When a small boat's propeller runs in reverse, it tries to pull its shaft out of the bearings. Something on the shaft's forward end must stop that.

Interfaces, measured forward from the face of a 10 mm thrust washer:

- Shaft: stainless, 4.97 mm in diameter, ends at 7 mm. It has a flat 2 mm from its axis, from 1 to 5 mm.
- Room: 18 mm in diameter around the shaft; the motor's lead passes just outside.
- A 5 mm hole in the surrounding housing gives a key radial access at 3 mm.

Requirements:

- Hold 50 N along the shaft, at up to 3,300 rpm.
- Be removable, so that the motor can be serviced.
- Live permanently in salt water.
- 40 a year.

A plain ring with one set screw is enough for 50 N and comes off with a key. It is turned from 316 bar, which suits salt water and matches the stainless shaft, then cross-drilled and tapped M3.

The ring is 6 mm long, so it stays within the shaft's 7 mm. The screw sits at mid-length, 3 mm from the washer, under the access hole and in the middle of the flat. The flat is closed at both ends, so a slightly loosened screw still meets a step before the collar can leave the shaft. That step is only 0.485 mm high, though, and one full turn (0.5 mm) lifts the screw clear of it. The screw is therefore set with low-strength thread lock, which still yields to the key.

An outside diameter of 12 mm leaves a 3.5 mm wall. With the flat's depth, the screw has 4 mm from the collar's surface to its seat, so a standard M3 × 4, in A4 stainless for the salt water, ends flush and nothing sticks out to catch the lead. The bore is 5 mm. The two outer edges are broken by 0.3 mm.

The part in build123d (millimetres):

```python
"""Collar."""

from math import cos, radians, sin
from build123d import *

SHAFT_D = 5
COLLAR_D = 12
COLLAR_L = 6
BREAK = 0.3  # on the two outer edges
LOW = (Align.CENTER, Align.CENTER, Align.MIN)
UP = Vector(0, 0, 1)


def peg(plane, d, start, end):
    """A round solid along a plane's normal."""
    return Solid.make_cylinder(d / 2, end - start, plane.offset(start))


def facing(point, way, across=None):
    way = Vector(way).normalized()
    across = Vector(across or ((1, 0, 0) if abs(way.X) < 0.9 else (0, 1, 0)))
    return Plane(point, x_dir=across - way * across.dot(way), z_dir=way)


def radial(angle, s, r=0):
    way = Vector(cos(radians(angle)), sin(radians(angle)))
    return facing(way * r + UP * s, way, UP)


with BuildPart() as collar:
    Cylinder(COLLAR_D / 2, COLLAR_L, align=LOW)
    chamfer(collar.edges().filter_by(GeomType.CIRCLE), BREAK)
    Hole(SHAFT_D / 2)
    add(peg(radial(180, COLLAR_L / 2), 3, 0, COLLAR_D), mode=Mode.SUBTRACT)  # M3

result = collar.part
```
